Design the metering tip of a door closer's speed valve.

- It is carried on a brass valve's stem: 2.2 mm diameter, 3.4 mm long below a 4.7 mm shoulder, with a groove 1.6 mm in diameter and 1.4 mm wide that starts 1 mm from the stem's end.
- It enters a 4 mm port in an aluminium body. Above the port's edge the bore is 4.8 mm.
- The valve's thread has a 0.75 mm pitch. The port should be shut with the shoulder 5 mm above its edge, and quite free at 6.7 mm. The valve can go in 1.1 mm beyond shut.
- The normal setting is 0.5 to 0.9 of a turn from shut, depending on which of the closer's three valves it is.
- The oil thins as it warms, between -15 and 40 °C. The flow should change less than the oil does.
- Oil pressure is up to 60 bar.
- 150,000 a year, three per closer.

The tip has to close its own gap as the oil thins, so I make it of acetal, which expands several times more than the aluminium round it. Over 20 K a 4 mm needle grows about 0.009 mm and the port 0.002 mm. At half a turn the gap is only about 0.05 mm on diameter, and at 0.9 of a turn 0.08 mm, so that difference matters.

It is moulded straight onto the brass stem, and the plastic that fills the groove locks it there. The cavity is unsplit and gated at the tip, so no seam crosses the sealing taper.

The taper is 0.12 mm on diameter per millimetre of length and reaches 4 mm at 5 mm below the shoulder. A moulding 0.1 mm thin then seats 0.8 mm deeper, within the 1.1 mm available. The needle is 6.1 mm long, so wide open its tip stands 0.6 mm clear of the port. At the shoulder it is 4.6 mm across and still passes the 4.8 mm bore.

CAD program (OpenSCAD, mm):

```openscad
// Needle.
//
// The valve's shoulder is at z = 4.2 and the tip points to -z. With the port shut, z = 0 is VALVE_SHUT above the port's edge.

$fn = 96;

NEEDLE_D = 4;
NEEDLE_TAPER = 0.12;
NEEDLE_TIP = -1.9;
NEEDLE_ROOT = 4.2;
STEM_D = 2.2;
STEM_END = 0.8;
STEM_NECK_D = 1.6;
STEM_NECK = 1.8;
VALVE_GROOVE_W = 1.4;
VALVE_SHUT = 0.8;

// Half section of a round piece from [diameter, z] corners.
module section(points) {
    polygon([for (p = points) [p[0] / 2, p[1]]]);
}

STEM = [
    [STEM_D, NEEDLE_ROOT],
    [STEM_D, STEM_NECK + VALVE_GROOVE_W],
    [STEM_NECK_D, STEM_NECK + VALVE_GROOVE_W],  // the needle's key
    [STEM_NECK_D, STEM_NECK],
    [STEM_D, STEM_NECK],
    [STEM_D, STEM_END],
];
NEEDLE = [
    [0, NEEDLE_TIP],
    for (z = [NEEDLE_TIP, NEEDLE_ROOT]) [NEEDLE_D + NEEDLE_TAPER * (z + VALVE_SHUT), z],
    each STEM,
    [0, STEM_END],
];

module needle() {
    rotate_extrude() section(NEEDLE);
}

needle();
```
